- Window over the eyes of a toy robot's face. It should look dark when the eyes are off and let their blue light through.
- Datum: centre of the head, a ball of radius 23.5 mm and half height 21.5 mm.
- It shows through an opening in a separate frame. Half outline (x, z): (0, 13.3) (8, 12.3) (14.3, 9.4) (18.4, 4.9) (19.7, 0) (18.3, −5.6) (14.4, −9.1) (9.3, −9.9) (4.4, −9) (1.6, −7.5) (0, −7).
- The frame reaches from 0.62 mm below the ball's skin to 0.5 mm above it, and extends about 1.6 mm beyond the opening at the sides. It is glued to the head's wall, around a hole that is 0.66 mm larger than the opening on every side.
- A black mask lies 1.86 mm below the skin, with light rings 11.5 mm across at x = ±9.9, z = 1.3.
- A child must not be able to push or pull it out, and the toy will lie on its face.
- 200,000 a year.

Between frame and mask there are 1.24 mm of depth, enough to trap the window without glue, which could creep into view. A flange 1.15 mm thick runs behind the frame, up to 0.6 mm wider than the opening. It can't come out forward, and the mask backs it.

The middle fills the opening with 0.06 mm of gap and stands 0.3 mm above the ball. That is 0.2 mm below the frame, so fingers can't catch its edge. Its middle is still the foremost point of the face and touches the table, where it may scratch. Flange and middle together would be 2.1 mm thick; the back is cored out to leave an even 1.3 mm, which avoids sink marks on the polished face.

Polycarbonate is clear and tough enough for drops, and a smoke tint hides the mask until the eyes light up. The flange is cut flat at x = ±19.9 mm. One flat takes the gate, where the frame covers it.

CAD program (build123d, mm):

```python
"""Visor."""

import math
from build123d import *

SUB = Mode.SUBTRACT


def tan(degrees):
    return math.tan(math.radians(degrees))


draft = 0.7
head_r = 23.5
head_half_height = 21.5
visor_line = [(0, 13.3), (8, 12.3), (14.3, 9.4), (18.4, 4.9), (19.7, 0), (18.3, -5.6), (14.4, -9.1), (9.3, -9.9), (4.4, -9), (1.6, -7.5), (0, -7)]
bezel_sunk = 0.65
visor_proud = 0.3
visor_flange = 0.6
visor_half, visor_wall = 19.9, 1.3
face_wall, face_apex = 1.8, 15  # depth of the flange's back below the ball's skin; the y of the point that the face's edges lean toward


def block(xs, ys, zs):
    return Solid.make_box(max(xs) - min(xs), max(ys) - min(ys), max(zs) - min(zs), Plane((min(xs), min(ys), min(zs))))


def mirrored(line):
    """A closed line from its half, which begins and ends on the middle."""
    return line + [(-x, z) for x, z in line[-2:0:-1]]


def ball(grow=0.0, seam=90):
    """The head's flattened ball, grown or shrunk."""
    arc = Edge.make_ellipse(head_r + grow, head_half_height + grow, Plane.XZ, -90, 90)
    return Solid.revolve(Face(Wire([arc, Edge.make_line(arc @ 1, arc @ 0)])), 360, Axis.Z).rotate(Axis.Z, seam)


def face_outline(line, grow, y):
    points = [Vector(x, y, z) for x, z in mirrored(line)]
    normals = [(b - a).cross(Vector(0, 1, 0)).normalized() for a, b in zip(points[-1:] + points, points[1:] + points[:1])]
    return Wire([Edge.make_spline([p + n * grow for p, n in zip(points, normals)], periodic=True)])


def face_field(line, grow=0.0):
    """An outline on the face, grown by so much and drawn with draft from the front into the head."""
    return Solid.make_loft([face_outline(line, grow + (y + face_apex) * tan(draft), y) for y in (-30, -3)], ruled=True)


def face_cone(line, grow=0.0, height=0.0):
    """An outline on the ball, at a height above its skin, and the cone that leans in from it."""
    outline = face_outline(line, grow, 0)
    spots = [outline @ (k / 64) for k in range(64)]
    depths = [face_apex + (head_r + height) * math.sqrt(1 - (p.X / (head_r + height)) ** 2 - (p.Z / (head_half_height + height)) ** 2) for p in spots]
    rims = [[p * ((face_apex - y) / depth) + Vector(0, y, 0) for p, depth in zip(spots, depths)] for y in (-30, -3)]
    return Solid.make_loft([Wire([Edge.make_spline(rim, periodic=True, parameters=list(range(65)))]) for rim in rims], ruled=True)


def visor_rim(grow=0.0):
    return face_cone(visor_line, visor_flange + grow, -bezel_sunk)


with BuildPart() as visor:
    add(ball(visor_proud) & face_field(visor_line, -0.06))
    add(ball(-bezel_sunk))  # flange behind the bezel
    add(visor_rim(), mode=Mode.INTERSECT)
    add(ball(-face_wall), mode=SUB)
    add(ball(visor_proud - visor_wall) & face_field(visor_line, -visor_wall), mode=SUB)  # cored out to an even wall
    add(block((-visor_half, visor_half), (-30, 0), (-30, 30)), mode=Mode.INTERSECT)  # flats for the gate

result = visor.part
```
